Servers in a 42-unit cabinet hang on four upright rails, which slide fore and aft to suit their depth. Design the rail; 80,000 a year, preferably one part for all four places.

Datum: the rail's mounting face, its middle height and the cabinet's centreline.
- EIA-310-E: 126 square holes of 9.5 for cage nuts, in a column 232.55 from the centreline, with at least 225 clear.
- It is clamped against tracks whose faces stand 270 from the centreline, by M8 bolts 81 behind the mounting face, at heights −895.5, +36.5 and +934.5.
- A locking finger 8.4 wide passes through, 36.5 to 38 under each bolt, and drops 4.5 from there.
- Front and rear rails may come as close as 191, face to face, with their backs toward each other.
- Each carries 341 kg at its mounting face. The clamps must also earth it.

Two rails must share 191 mm, so each may be 95 deep. I use an angle-like section of 2 mm S355: a mounting flange that ends 225.75 from the centreline, a web on the clamp plane, and a 14 mm lip that stiffens the web's rear edge.

The load hangs 81 ahead of the bolts: 3,345 N × 81 = 271 N·m. The web at its weakest, across a clamp hole, has a modulus of about 2,360 mm³, so it sees some 115 MPa even without the help of flange and lip.

Ten windows of 30 x 90 in the web take out about 0.4 kg a rail.

Left and right would be mirror images. I punch the 9 mm square clamp and finger holes at each height and again at its mirror height. Bolt and finger places then coincide near the ends, and the rail serves the other side when turned over.

Punching in line and roll forming suit the constant section. The powder coat is masked at the clamps, for the earth contact.

The part in FreeCAD (millimetres):

```python
"""Mounting rail. EIA-310-E square holes for cage nuts. Turned over, it serves the other side.

x = 0 is the clamp plane, 270 from the cabinet's centreline, which lies toward -x.
y runs back from the mounting face, and z up from the middle height.
"""

import math

import FreeCAD as App
import Part
from FreeCAD import Vector

HALF_W, HEIGHT = 300, 1991
THICK = 2
SILL_LOW = 26
BEAM_D = 17
BEAM_X = HALF_W - BEAM_D
BOTTOM_H, MIDDLE_H, TOP_H = 110, 104, 95
BAY_H = (HEIGHT - SILL_LOW - BOTTOM_H - MIDDLE_H - TOP_H) / 2  # opening for one side panel
BAY_Z = (SILL_LOW + BOTTOM_H, SILL_LOW + BOTTOM_H + BAY_H + MIDDLE_H)
U, UNITS, U_HOLES, SQUARE, HOLE_SPAN, OPENING = 44.45, 42, (6.35, 22.225, 38.1), 9.5, 465.1, 451.5
RAIL_LOW, RAIL_L, RAIL_D, RAIL_LIP = 69, 1891, 95, 14
RAIL_MID = RAIL_LOW + RAIL_L / 2
RAIL_WINDOW = (30, 90)
CLAMP_Y = 81
CLAMP_HOLE = 9
INDEX_DROP = 39
TRACK_D = 13
TRACK_H = 34
TRACK_Z = (BAY_Z[0] - TRACK_H / 2, BAY_Z[1] - TRACK_H / 2, 2 * RAIL_MID - BAY_Z[0] + TRACK_H / 2 + INDEX_DROP)
RAIL_X = BEAM_X - TRACK_D


def line(x1, y1, x2, y2):
    return Part.LineSegment(Vector(x1, y1, -RAIL_L / 2), Vector(x2, y2, -RAIL_L / 2)).toShape()


def arc(y, radius, start, end):
    """Arc of a bend centred at y, between two angles in degrees."""
    points = [
        Vector(-bend + radius * math.cos(math.radians(a)), y + radius * math.sin(math.radians(a)), -RAIL_L / 2)
        for a in (start, (start + end) / 2, end)
    ]
    return Part.Arc(*points).toShape()


# Section of bent sheet; inside radii are THICK
bend = 2 * THICK
edge_x = OPENING / 2 - RAIL_X
section = Part.Wire([
    line(edge_x, 0, -bend, 0),
    arc(bend, bend, -90, 0),
    line(0, bend, 0, RAIL_D - bend),
    arc(RAIL_D - bend, bend, 0, 90),
    line(-bend, RAIL_D, -RAIL_LIP, RAIL_D),
    line(-RAIL_LIP, RAIL_D, -RAIL_LIP, RAIL_D - THICK),
    line(-RAIL_LIP, RAIL_D - THICK, -bend, RAIL_D - THICK),
    arc(RAIL_D - bend, THICK, 90, 0),
    line(-THICK, RAIL_D - bend, -THICK, bend),
    arc(bend, THICK, 0, -90),
    line(-bend, THICK, edge_x, THICK),
    line(edge_x, THICK, edge_x, 0),
])
rail = Part.Face(section).extrude(Vector(0, 0, RAIL_L))

squares = [
    Part.makeBox(
        SQUARE, THICK, SQUARE,
        Vector(HOLE_SPAN / 2 - RAIL_X - SQUARE / 2, 0, (u - UNITS / 2) * U + z - SQUARE / 2),
    )
    for u in range(UNITS)
    for z in U_HOLES
]

# Some clamp holes coincide or overlap, so they are fused as boxes
clamp_z = sorted({s * (z - drop - RAIL_MID) for z in TRACK_Z for drop in (0, INDEX_DROP) for s in (-1, 1)})
clamps = [
    Part.makeBox(THICK, CLAMP_HOLE, CLAMP_HOLE, Vector(-THICK, CLAMP_Y - CLAMP_HOLE / 2, z - CLAMP_HOLE / 2))
    for z in clamp_z
]
clamps = clamps[0].multiFuse(clamps[1:])

window = Part.makeBox(
    THICK, RAIL_WINDOW[0], RAIL_WINDOW[1],
    Vector(-THICK, CLAMP_Y / 2 - RAIL_WINDOW[0] / 2, -RAIL_WINDOW[1] / 2),
)
window = window.makeFillet(4, [e for e in window.Edges if e.BoundBox.XLength > THICK / 2])
windows = [window.translated(Vector(0, 0, (i - 4.5) * 4 * U)) for i in range(10)]

result = rail.cut(squares).cut(clamps).cut(windows).removeSplitter()
Part.show(result)
```
